A small motor in a pet ball turns the shell through an internal gear of 44 teeth, module 0.5, 20 degrees, shifted by 0.3, with a tip radius of 10.66 mm, and this part drives it at 4.4 to 1 with the axes 8.45 mm apart. Distances run from the face of the motor's boss: the 1.5 mm shaft sticks out by 4.0 mm and has ten ridges, 0.03 high, from 0.5 to 3.5; a bearing comes as near as 3.9; the internal gear starts between 0.5 and 1.1 as the core floats, and a hub on the gear's axis reaches to 4.9 mm radius. The motor gives 2.3 mN m at stall and 13,000 rpm idle, the shaft has a little end play, and the teeth are put into mesh blind, free end first. We need 200,000 a year.

The ratio fixes ten teeth. The load is small, 2.3 / 2.5 = 0.92 N at the pitch circle, so moulded acetal is enough, and it runs quietly.

With the same shift as the ring, the teeth are 0.84 mm thick on the pitch circle, where unshifted ones, thinned alike for backlash, would have 0.74. The tip radius is 3.1 mm, and the root radius of 1.9 leaves 1.15 mm of wall round the shaft. The roots are relieved for the ring's tips and rounded by 0.15.

It is 2.8 mm wide and stands from 0.7 to 3.5 mm off the boss. That leaves 0.7 for end play and the gate's mark, and 0.4 to the bearing. The bore is 1.47 mm, so the ridges bite, with a countersink where the shaft enters. The teeth are bevelled at the free end, to find the gaps of the ring.

The model, in build123d:

```python
"""Pinion. Its free end lies on z = 0, 3.5 mm from the face of the motor's boss, and +z points to the motor."""

from math import acos, cos, degrees, pi, radians, sin, tan
from build123d import *

LEAD_IN = 0.4
MODULE = 0.5
PRESSURE_ANGLE = 20
SHIFT = 0.3
PINION_TEETH = 10
PINION_TIP_R = 3.1
PINION_ROOT_R, PINION_RELIEF = 1.9, 0.06  # the roots are deepened and relieved for the ring's tips
PINION_W = 2.8
PINION_GRIP = 0.03
PINION_THINNING = 0.05
SHAFT_D = 1.5


def polar(radius, angle):
    return radius * cos(radians(angle)), radius * sin(radians(angle))


def gear_outline(teeth, inner_r, outer_r, thickness, relief=0):
    """Involute teeth of that thickness on the pitch circle, the first one on +x. Under the base circle each flank leans in by the relief."""
    pitch_r, alpha = MODULE * teeth / 2, radians(PRESSURE_ANGLE)
    base_r = pitch_r * cos(alpha)

    def half_angle(r):
        roll = acos(min(base_r / r, 1))
        return degrees(thickness / (2 * pitch_r) + tan(alpha) - alpha - tan(roll) + roll)

    foot_r = max(inner_r, base_r)
    radii = (foot_r, (foot_r + outer_r) / 2, outer_r)
    root_angle = half_angle(inner_r) - degrees(relief / inner_r)
    with BuildSketch(mode=Mode.PRIVATE) as outline:
        with BuildLine():
            for k in range(teeth):
                middle, step = 360 * k / teeth, 360 / teeth
                for side in (-1, 1):
                    ThreePointArc(*[polar(r, middle + side * half_angle(r)) for r in radii])
                    if inner_r < foot_r:
                        Line(polar(inner_r, middle + side * root_angle), polar(foot_r, middle + side * half_angle(foot_r)))
                Line(*[polar(outer_r, middle + side * half_angle(outer_r)) for side in (-1, 1)])
                Line(polar(inner_r, middle + root_angle), polar(inner_r, middle + step - root_angle))
        make_face()
    return outline.sketch


SHIFTED_TOOTH = MODULE * (pi / 2 + 2 * SHIFT * tan(radians(PRESSURE_ANGLE)))

with BuildPart() as pinion:
    with BuildSketch() as teeth:
        add(gear_outline(PINION_TEETH, PINION_ROOT_R, PINION_TIP_R, SHIFTED_TOOTH - PINION_THINNING, PINION_RELIEF))
        fillet(teeth.vertices().group_by(SortBy.DISTANCE, tol_digits=3)[0], 0.15)
    extrude(amount=PINION_W)
    with BuildSketch(Plane.XZ):  # lead-in of the teeth, for the blind entry into the ring
        Polygon((PINION_TIP_R - LEAD_IN, 0), (PINION_TIP_R + LEAD_IN, 0), (PINION_TIP_R + LEAD_IN, 2 * LEAD_IN), align=None)
    revolve(axis=Axis.Z, mode=Mode.SUBTRACT)
    with Locations((0, 0, PINION_W)):
        CounterSinkHole((SHAFT_D - PINION_GRIP) / 2, SHAFT_D / 2 + 0.3, PINION_W, 90)

result = pinion.part
```
